The lid of a sheet steel electrical box swings on two 4 mm pins at the rear end of the case. This part carries both pins. Heights count from the lid's outer face, distances from the case's rear wall.

- Pin axis 13 high and 13 behind the wall, the same on both sides.
- The lid's side skirts have their inner faces 101.3 each side of the middle. The pins pass through them.
- The lid's rear skirt, 190 wide, swings between the two pivots.
- A cable gland, 60 across flats, turns on the wall at the middle, 62 high.
- The wall is 198 wide and 1.2 thick, and free from 6 high upward.
- Each pivot carries about 20 N as the lid is pushed shut.
- Indoor industrial air; 4,000 a year.

Two separate ears would have to be lined up when fitted. One piece across the whole wall keeps both holes on one axis. At 4,000 a year it is laser cut from 2.5 mm galvanised steel and folded, with no tool of its own.

The ears' outer faces are 201.6 apart, which leaves 0.5 to each skirt. Each ear is 9 high with a 4.2 hole. At 20 N and 10.5 from the web, bending is about 6 MPa, so stiffness and a sound fold set the gauge.

The web rises to 35 for four 4.1 rivet holes at height 28. It ends 95 from the middle, just short of the folds, so only the 9 mm strips are bent. Its middle dips to 26, because the gland's corners come down to 27.4 as it turns.

The model, in build123d:

```python
"""Hinge bracket."""

from build123d import *

PLATE = 2.5
DEPTH = 99.5
CASE_L = 404
PIVOT_Y, PIVOT_Z, PIVOT_D, EAR_R, EAR_X = CASE_L + 13, 13, 4, 4.5, 100.8  # hinge
PIVOT_HOLE = PIVOT_D + 0.2
HINGE_W = 190
RIVET_HOLE = 4.1
HINGE_RIVETS = [(x, 28) for x in (-87, -40, 40, 87)]
CUT = Mode.SUBTRACT


def level(z):
    return Plane.XY.offset(z)


def mirrored(half):
    return half + [(-x, z) for x, z in reversed(half)]


def bent(points, t, radius):
    """Section of a bent strip from its middle line and inside radius."""
    with BuildSketch() as section:
        with BuildLine():
            FilletPolyline(*points, radius=radius + t / 2)
        trace(line_width=t)
    return section.sketch


reach, x = PIVOT_Y - CASE_L, EAR_X - PLATE / 2
with BuildPart() as bracket:
    with BuildSketch(level(PIVOT_Z)):
        add(bent([(-x, reach), (-x, PLATE / 2), (x, PLATE / 2), (x, reach)], PLATE, PLATE))
    extrude(amount=EAR_R, both=True)
    with Locations(Plane.YZ), Locations((reach, PIVOT_Z, -x), (reach, PIVOT_Z, x)):
        Cylinder(EAR_R, PLATE)
        Hole(PIVOT_HOLE / 2, PLATE)
    with BuildSketch(Plane.XZ) as web:  # dips under the cable gland
        Polygon(*mirrored([(HINGE_W / 2, PIVOT_Z), (HINGE_W / 2, 35), (28, 35), (15, 26)]), align=None)
        fillet(web.vertices().filter_by_position(Axis.Y, PIVOT_Z + 1, DEPTH), 4)
        with Locations(*HINGE_RIVETS):
            Circle(RIVET_HOLE / 2, mode=CUT)
    extrude(amount=-PLATE)

result = bracket.part
```
